Microplates, 127.76 x 85.48 mm, ride through a dispenser on an adapter that lifts out by hand. Its seat is 128.4 x 86.2 mm, 3 mm above a flat carrier. Measure from the seat's rear left corner, to the right and forward.

- A row slide moves the adapter 2.25 mm fore and aft. It has a 4 mm hole at (37, 30.1) and a 5 x 4 mm slot at (95, 30.1), 2.7 mm deep.
- The slide stands 0.7 mm behind the seat from 32 to 86, and 2.9 mm elsewhere. From 56 to 82 it has a pocket 2.3 mm high and 2.8 mm deep for hooking in.
- A turn button reaches to 12.2 mm right, 92.6 forward; its underside is 2.7 mm above the carrier.
- The carrier's front edge lies 90.1 forward. At the left the button's seat runs on to 98.6 forward. From 84 forward it reaches 1.7 mm right, as high as the button's underside, and it meets the front edge in a 3.2 mm radius.
- A block at the left, its face in line with the seat's left edge, has pockets 2.3 mm deep, 2 to 18 and 68 to 84 forward.
- Two front stops need M3 threads at (23.5, 95.4) and (100.5, 95.4).

It is wiped with ethanol. 500 a year.

Hook in at the rear, lower, lock at the front: that gives removal without tools. The adapter is milled from 6061-T6 and anodised.

- A tab 20 mm long and 1.9 mm thick enters the slide's pocket, with 0.4 mm left above it for tilting.
- Two 3.9 mm pegs, 2.5 mm long, take the slide's movement. The slot on the right forgives an error in their spacing.
- The plate is 3 mm thick, but 0.5 mm lower along both ends. The button therefore has 0.2 mm of air, and the adapter can shift under it.
- A front lip hangs down 2.5 mm to lift it by. It starts 2.7 mm ahead of the carrier's edge, more than the 2.25 mm shift. It also gives the stop screws 5.5 mm of thread.
- Side walls 2 mm thick fit the 2.3 mm pockets. Two rear stops, each 28 mm long, stand either side of the slide's nose.
- Chamfers of 1 mm on the walls lead the microplate in.
- The inside corners in plan, at the tab, the rear stops and the side walls' lugs, have a radius of 1.5 mm, since an upright cutter cannot mill them sharp. So have the corners where the 0.5 mm steps meet the rear stops. The slide and the pockets leave room for that: the slide's nose stands 2 mm beside each stop.

CAD program (build123d, mm):

```python
"""Plate adapter. The seat's rear left corner is at x = -9, y = 43.1, z = 10; x runs to the right, y to the rear."""

from build123d import *

CARRIER_TOP = 7
SEAT = 10
NEST_X, NEST_L, NEST_W = -9, 128.4, 86.2  # SBS nest, ANSI/SLAS 1
ADAPTER_X, ADAPTER_Y = (-7, 113), (-55.5, NEST_W / 2)
NEST_WALL, REAR_STOPS, SIDE_LUGS = 2, [(-7, 21), (79, 107)], [(-36, -30), (30, 36)]
PEGS = [(28, 13), (86, 13)]
HOOK_X = (50, 70)
FRONT_STOPS = [(14.5, -52.3), (91.5, -52.3)]
CAM_DEEP = 2.3
CORNER = 1.5  # radius that an upright cutter leaves in the inside corners
BELOW = (Align.CENTER, Align.CENTER, Align.MAX)
CUT = Mode.SUBTRACT


def rect(x, y, radius=0, mode=Mode.ADD):
    """A rectangle from x[0] to x[1] and from y[0] to y[1]."""
    with Locations((sum(x) / 2, sum(y) / 2)):
        size = abs(x[1] - x[0]), abs(y[1] - y[0])
        RectangleRounded(*size, radius, mode=mode) if radius else Rectangle(*size, mode=mode)


def holes(places, d, depth):
    with Locations(*places):
        Cylinder(d / 2, depth, align=BELOW, mode=CUT)


def corners_at(sketch, *points):
    return [sketch.vertices().sort_by_distance(point)[0] for point in points]


left, right, back = NEST_X, NEST_X + NEST_L, ADAPTER_Y[1]
with BuildPart() as adapter:
    with BuildSketch(Plane.XY.offset(CARRIER_TOP)) as plan:
        rect(ADAPTER_X, ADAPTER_Y)
        for y in SIDE_LUGS:
            rect((left, right), y)
        for x in REAR_STOPS:
            rect(x, (back, back + NEST_WALL))
        fillet(corners_at(plan, *[(x, y) for x in ADAPTER_X for lug in SIDE_LUGS for y in lug],
                          *[(x, back) for x in (REAR_STOPS[0][1], *REAR_STOPS[1])]), CORNER)
    extrude(amount=SEAT - 0.5 - CARRIER_TOP)
    seat_x = ADAPTER_X[0] + 11.5, ADAPTER_X[1] - 11.5
    with BuildSketch(Plane.XY.offset(SEAT - 0.5)) as seat:  # the ends stay lower
        rect(seat_x, ADAPTER_Y)
        for x in REAR_STOPS:
            rect(x, (back, back + NEST_WALL))
        fillet(corners_at(seat, *[(x, back) for x in (*seat_x, REAR_STOPS[0][1], REAR_STOPS[1][0])]), CORNER)
    extrude(amount=0.5)
    for top, walls in ((SEAT + 3.5, [(x, y) for x in ((left - NEST_WALL, left), (right, right + NEST_WALL)) for y in SIDE_LUGS]),
                       (SEAT + 7.5, [(x, (back, back + NEST_WALL)) for x in REAR_STOPS])):
        with BuildSketch(Plane.XY.offset(CARRIER_TOP)):
            for x, y in walls:
                rect(x, y)
        extrude(amount=top - CARRIER_TOP)
        inner = lambda e: min(abs(e.center().X - left), abs(e.center().X - right), abs(e.center().Y - back)) < 0.01
        chamfer(adapter.edges().group_by(Axis.Z)[-1].filter_by(inner), 1)  # lead-ins
    with BuildSketch(Plane.XY.offset(CARRIER_TOP)) as lip:  # lip to lift it by, and the pegs
        rect(ADAPTER_X, (ADAPTER_Y[0], ADAPTER_Y[0] + 5.8))
        chamfer(corners_at(lip, (ADAPTER_X[0], 0)), 3)
        with Locations(*PEGS):
            Circle(1.95)
    extrude(amount=-2.5)
    with BuildSketch(Plane.XY.offset(CARRIER_TOP)) as tab:  # tab under the row slide
        rect(HOOK_X, (back, back + 2.5))
        rect((HOOK_X[0] - 3, HOOK_X[1] + 3), (back - 1, back))  # its root, within the plate
        fillet(corners_at(tab, *[(x, back) for x in HOOK_X]), CORNER)
    extrude(amount=CAM_DEEP - 0.4)
    holes([(x, y, SEAT) for x, y in FRONT_STOPS], 3, 6)

result = adapter.part
```
